The user's forward hand holds a steel pipe that carries water at up to 90 °C. Please design the grip that makes this possible, with or without gloves.

- Pipe: 13.5 mm outside, stainless, smooth and straight.
- Datum: the trigger gun's front face, x = 0. A clamped side handle begins at x = 322, and the grip has the room between.
- The hand may take hold anywhere along that stretch, pushing and twisting; the grip must neither slide nor turn.

It meets detergent, oil and hard floors. 2,000 a year.

Heat and hold pull the same way here: little plastic between pipe and hand, and a firm seat on the pipe. So the grip is moulded straight onto the wand in PA6-GF30. It shrinks onto the pipe, which resists sliding and turning at first, and needs no screws or glue. On a smooth pipe that hold may not last: heat and soaked-up water can swell PA6 by about as much as it shrank in the mould, some 0.5 %, and the grip then slides and turns. The wand's designer is therefore asked to roll a diamond knurl into the pipe, 0.3 mm deep and 30 mm long, under the middle of the grip, at about x = 160. It leaves 2 mm of the pipe's 2.3 mm wall. Swelling of 0.5 % opens the bore by only 0.03 mm a side, so the plastic stays in the knurl. The pipe, not the mould, shapes the bore, so the model shows the knurl only as a plain band, 12.9 mm across at the floor of its grooves.

A solid grip 40 mm across would have walls of 13 mm, which cool slowly and sink. Instead a 19 mm sleeve, 2.75 mm thick, carries 24 round ribs of 40 mm diameter, 13 mm apart. The hand touches only their rims, 2.4 mm wide, with air between them and the hot sleeve.

Four lengthwise webs join the ribs, so that they do not fold over when pushed. They end at 34 mm across, 3 mm below the rims, and so stay off the palm.

The mould opens sideways. The ribs therefore thin towards their rims, and so do the two webs that point along the opening. The grip is 303 mm long, which fills the room and leaves a gap at each end.

The model, in CadQuery:

```python
"""Wand grip. z runs along the pipe, away from the gun; z = 0 lies at the brief's x = 8."""

import cadquery as cq

WAND_D = 13.5
GRIP_D = 40
RIBS = 24
RIB_PITCH = 13
KNURL_L = 30  # diamond knurl on the pipe, under the grip's middle
KNURL_DEEP = 0.3

length = (RIBS - 1) * RIB_PITCH + 4
teeth = [
    (d / 2, z + k * RIB_PITCH)
    for k in range(RIBS)
    for d, z in ((19, 0.2), (GRIP_D, 0.8), (GRIP_D, 3.2), (19, 3.8))
]
grip = (
    cq.Workplane("XZ")
    .polyline([(0, 0.2), *teeth, (0, length - 0.2)])
    .close()
    .revolve(360, (0, 0, 0), (0, 1, 0))
)

webs = cq.Workplane("XY", origin=(0, 0, 2))
grip = grip.union(
    webs.polyline([(-17, -1), (0, -1.6), (17, -1), (17, 1), (0, 1.6), (-17, 1)])
    .close()
    .extrude(length - 4)
)
grip = grip.union(webs.rect(2 * 1.4, 2 * 17).extrude(length - 4))
# The pipe shapes the bore; its knurl is drawn as a plain band at the floor of the grooves
pipe = cq.Workplane("XY").circle(WAND_D / 2).extrude(length)
knurl = (
    cq.Workplane("XY", origin=(0, 0, (length - KNURL_L) / 2))
    .circle(WAND_D)
    .circle(WAND_D / 2 - KNURL_DEEP)
    .extrude(KNURL_L)
)
grip = grip.cut(pipe.cut(knurl))

result = grip
```
